Patients stand sample tubes in the open top of a hospital robot. This deck is the surface they see. It belongs to a scale, so it must touch only its posts. The datum is the middle of the tube pattern, at the height of the post tops.

- Tubes: four rows 36 mm apart, five columns 53 mm apart; each passes through a plastic collar that snaps into a 19 mm hole and is made to suit the deck's thickness.
- Posts: four, 14 mm across, on a 108 x 262 mm grid, with M4 threads.
- Hood: 3 mm below the datum. On it stands a kerb, 3 mm wide and 2 mm high, 285 x 295 mm outside.
- The deck sags up to 1 mm under its 5 kg load.
- A spill must drip off outside the kerb.
- Someone may lean on an edge with 80 N.
- Disinfected daily; 100 a year.

The kerb leaves only 1 mm under a plain plate, and the sag would use it up. A groove 8 mm wide and 1.5 mm deep, milled underneath along the kerb's line, raises that to 2.5 mm. The plate measures 295 x 305 mm, so its rim hangs 5 mm outside the kerb. Liquid that creeps round the edge stops at the groove and drips there.

Three millimetres is the useful thickness: an M4 countersink alone takes 2.25 mm, and flush heads leave a surface that wipes clean.

An 80 N lean on the front edge acts 93.5 mm from the posts. Through the row of holes about 176 mm of width remains, so 7,480 N mm / 264 mm³ = 28 MPa, little for 5052 aluminium. Light metal also keeps the scale's tare down.

It is laser-cut, its rim broken 0.3 mm on both faces, and powder-coated. The 19 mm holes are masked so that the collars still snap in.

The part in CadQuery (millimetres):

```python
"""Deck. x points forward; the origin lies 11 mm in front of the middle of the tube pattern, at the height of the post tops."""

import cadquery as cq

DECK_X = -11
DECK_L = 295
DECK_W = 305
DECK_T = 3
KERB_INSET = 5
KERB_W = 3
DRIP_GROOVE_W, DRIP_GROOVE_DEPTH, KERB_CORNER = 8, 1.5, 6
ROW_PITCH, COLUMN_PITCH, ROWS, COLUMNS = 36, 53, 4, 5
TUBE_COLLAR_SEAT = 19
RACK_POST_GRID = (108, 262)
CLEAR = {2: 2.4, 3: 3.4, 4: 4.5, 5: 5.5, 6: 6.6, 8: 9, 10: 10.5}
SINK = {3: 6.8, 4: 9}  # countersinks for ISO 10642 heads
EDGE_BREAK = 0.3  # on the cut edges that a hand meets

KERB_SPAN = [size - 2 * KERB_INSET - KERB_W for size in (DECK_L, DECK_W)]


def kerb_block(width):
    """A rounded block, larger than the kerb's middle line by this width."""
    return (
        cq.Workplane("XY", origin=(DECK_X, 0, 0))
        .rect(*[size + width for size in KERB_SPAN])
        .extrude(DRIP_GROOVE_DEPTH)
        .edges("|Z")
        .fillet(KERB_CORNER + width / 2)
    )


drip_groove = kerb_block(DRIP_GROOVE_W).cut(kerb_block(-DRIP_GROOVE_W))

deck = (
    cq.Workplane("XY", origin=(DECK_X, 0, 0))
    .rect(DECK_L, DECK_W)
    .extrude(DECK_T)
    .edges("|Z")
    .fillet(2)
    .faces("<Z or >Z")
    .edges()
    .chamfer(EDGE_BREAK)
    .faces(">Z")
    .workplane(origin=(DECK_X, 0, 0))
    .rarray(ROW_PITCH, COLUMN_PITCH, ROWS, COLUMNS)
    .hole(TUBE_COLLAR_SEAT)
    .faces(">Z")
    .workplane(origin=(DECK_X, 0, 0))
    .rarray(*RACK_POST_GRID, 2, 2)
    .cskHole(CLEAR[4], SINK[4], 90)
    .cut(drip_groove)
)

result = deck
```
